Eight leads rise through the 160 mm bore of a chassis plate and end at six panel sockets, which this part must carry above the bore. Taking the plate's top and the bore's axis as datum, it is held by four M6 screws at x ±84, y ±42 mm, and a lead gland needs a 44 mm hole on the axis and two M6 threads at y ±32. One side takes an M40 socket between two M12 ones, the other an M25 between two M12; the M40 has a 46 mm flange and a lock nut 46 mm across flats. Each socket's thread has a flat 1 mm deep along it, and all must resist turning. The vehicle's floor surrounds the bridge with a 300 mm opening and is up to 25 mm thick; plugs go on sideways above it, with 100 mm of height free. Loads are hand forces and the pull of the leads, in a damp place. The yearly need is 200.

One U of 4 mm S235 does the whole job: its base spans the bore and its two legs hold the sockets. It is laser cut with every hole, bent twice, tapped for the gland and painted, so it needs no welding or tooling of its own.

The legs stand 236 mm apart inside and 85 mm high. Their outer corners are 135 mm from the axis, inside the 150 mm radius of the opening. Socket centres at 60 mm put the lower edge of the largest flange at 37 mm, above a 25 mm floor.

The small sockets sit 42 mm either side of the large one, which leaves room for its nut. Each socket hole has a flat 1 mm deep that stops the socket turning. The part is 116 mm wide, and 26 mm chamfers take off the legs' upper corners. The bends have a 5 mm inside radius.

The model, in build123d:

```python
"""Socket bridge."""

import math
from build123d import *

CLEAR = {5: 5.5, 6: 6.6, 8: 9, 10: 11, 12: 13.5}
BRIDGE_T, BRIDGE_H, BRIDGE_W, BRIDGE_LEG, BRIDGE_BEND, BRIDGE_CORNER, BRIDGE_HOLE = 4, 85, 116, 118, 5, 26, 44
BRIDGE_SCREWS = [(x, y) for x in (-84, 84) for y in (-42, 42)]
GLAND_SCREWS = [(0, -32), (0, 32)]
SOCKET_Z = 60
SOCKET_FLAT = 1
SOCKET_PLAY = 0.3
SOCKETS = {"phase": (-1, 0, 40, 0), "steering": (1, 0, 25, 0), "switch": (-1, 42, 12, 0), "brake": (-1, -42, 12, 60), "drive encoder": (1, -42, 12, 180), "steering encoder": (1, 42, 12, 270)}
VIA = "via"


def outline(corners, plane=Plane.XY):
    """A face through corners (u, v). A third number chamfers the corner, or rounds it if negative; (VIA, u, v) bends a side into an arc."""
    spots = [Vector(*c[1:3]) if c[0] == VIA else Vector(*c[:2]) for c in corners]
    path = []
    for k, corner in enumerate(corners):
        here = spots[k]
        if corner[0] == VIA or len(corner) == 2:
            path.append((here, corner[0] == VIA))
            continue
        back, on = (spots[k - 1] - here).normalized(), (spots[(k + 1) % len(spots)] - here).normalized()
        half, size = math.acos(back.dot(on)) / 2, abs(corner[2])
        leg = size if corner[2] > 0 else size / math.tan(half)
        crest = [] if corner[2] > 0 else [(here + (back + on).normalized() * (size / math.sin(half) - size), True)]
        path += [(here + back * leg, False), *crest, (here + on * leg, False)]
    edges = []
    for k, (start, bent) in enumerate(path):
        (second, arc), (third, _) = path[(k + 1) % len(path)], path[(k + 2) % len(path)]
        if not bent and (second - start).length > 1e-6:
            edges.append(Edge.make_three_point_arc(start, second, third) if arc else Edge.make_line(start, second))
    return plane * Face(Wire(edges))


def socket_hole(d):
    """Its flat, on +x, keeps the socket from turning."""
    r = (d + SOCKET_PLAY) / 2
    half = math.sqrt(r * r - (r - SOCKET_FLAT) ** 2)
    return outline([(r - SOCKET_FLAT, half), (VIA, -r, 0), (r - SOCKET_FLAT, -half)])


t, r, leg, half = BRIDGE_T, BRIDGE_BEND, BRIDGE_LEG, BRIDGE_W / 2
right = [(leg + t, 0, -r - t), (leg + t, BRIDGE_H), (leg, BRIDGE_H), (leg, t, -r)]
with BuildPart() as bridge:
    extrude(outline(right + [(-c[0], *c[1:]) for c in right[::-1]], Plane.XZ), half, both=True)
    extrude(outline([(-half, 0), (half, 0), (half, BRIDGE_H, BRIDGE_CORNER), (-half, BRIDGE_H, BRIDGE_CORNER)], Plane.YZ), leg + t, both=True, mode=Mode.INTERSECT)
    Hole(BRIDGE_HOLE / 2, t)
    with Locations(*BRIDGE_SCREWS):
        Hole(CLEAR[6] / 2, t)
    with Locations(*GLAND_SCREWS):
        Hole(6 / 2, t)
    for s, y, d, key in SOCKETS.values():
        extrude(Plane(origin=(s * leg, y, SOCKET_Z), x_dir=(0, 0, 1), z_dir=(s, 0, 0)) * socket_hole(d), t, dir=(s, 0, 0), mode=Mode.SUBTRACT)

result = bridge.part
```
